Both main wheels of a 93 g toy airplane hang on this part, which is also their only suspension.

Datum: centre plane, on the belly's flat; x sideways, z up.

- It plugs into a belly socket: a slot 17 mm long, 1.4 mm wide and 12 mm deep, whose 1.2 mm flange stands below the flat. A barb inside catches under whatever lies across the slot's end.
- Wheel middles at x = ±54.5, z = -22.5, axles level.
- Each hub has a 1.45 mm bore and reaches 5.5 mm inboard and 1 mm outboard of the wheel's middle. Outside it, with 0.3 mm of play, a cap needs 4 mm of axle.
- Worst landing: 3.2 N up on one wheel, without lasting bend.
- Outdoors, on wet grass.
- 100,000 a year.

A single stainless spring wire, 1.2 mm thick, is leg, spring and axle in one, and it fits both the slot and the hubs. All its bends lie in one plane with the same 2 mm radius, so one setup makes it.

The middle is a square loop with legs at x = ±7.7. It fills the slot to its end, where the barb catches it. Below the belly each leg turns outward at z = -4.5, slopes to x = 46.8, drops 6 mm and turns into the axle. That bend ends 0.2 mm short of the hub and so serves as the inner stop. The axle runs on to x = 59.8 for the cap.

With 3.2 N on one wheel, the lever to the loop is 46.8 mm. The wire sees 150 N mm / 0.17 mm³ = 880 MPa, and about 1,100 on the inside of the bend. Spring-hard 301 bears that, and the wheel gives by about 7 mm.

The model, in CadQuery:

```python
"""Main gear wire. Here z = 0 is the plane where the fuselage's halves part, 18.5 mm above the belly's flat."""

import cadquery as cq

AXIS_HEIGHT = 52  # of the parting plane, with the wheels on the floor
BELLY_Z = -18.5  # the flat that the belly plate and the gear sockets are glued to
WHEEL_D = 22
TRACK = 109
WIRE_D, WIRE_BEND, LOOP_HALF, KNEE_Z, ANKLE = 1.2, 2, 7.7, -23, 6
AXLE_Z = WHEEL_D / 2 - AXIS_HEIGHT
HUB_OUT = 1
RETAINER_DEPTH = 4
END_PLAY = 0.3
AXLE_END = HUB_OUT + END_PLAY + RETAINER_DEPTH
GEAR_SLOT_DEPTH = 12
LOOP_Z = BELLY_Z + GEAR_SLOT_DEPTH - WIRE_D / 2


def main_gear_path():
    leg = TRACK / 2 - LOOP_HALF
    right = [(LOOP_HALF, LOOP_Z), (LOOP_HALF, KNEE_Z), (leg, AXLE_Z + ANKLE), (leg, AXLE_Z), (TRACK / 2 + AXLE_END, AXLE_Z)]
    return [cq.Vector(-x, 0, z) for x, z in reversed(right)] + [cq.Vector(x, 0, z) for x, z in right]


corners = main_gear_path()
path = cq.Wire.makePolygon(corners).fillet(WIRE_BEND)

result = (
    cq.Workplane("YZ", origin=corners[0].toTuple())
    .circle(WIRE_D / 2)
    .sweep(path)
    .faces("<X or >X")
    .edges()
    .chamfer(0.2)
)
```
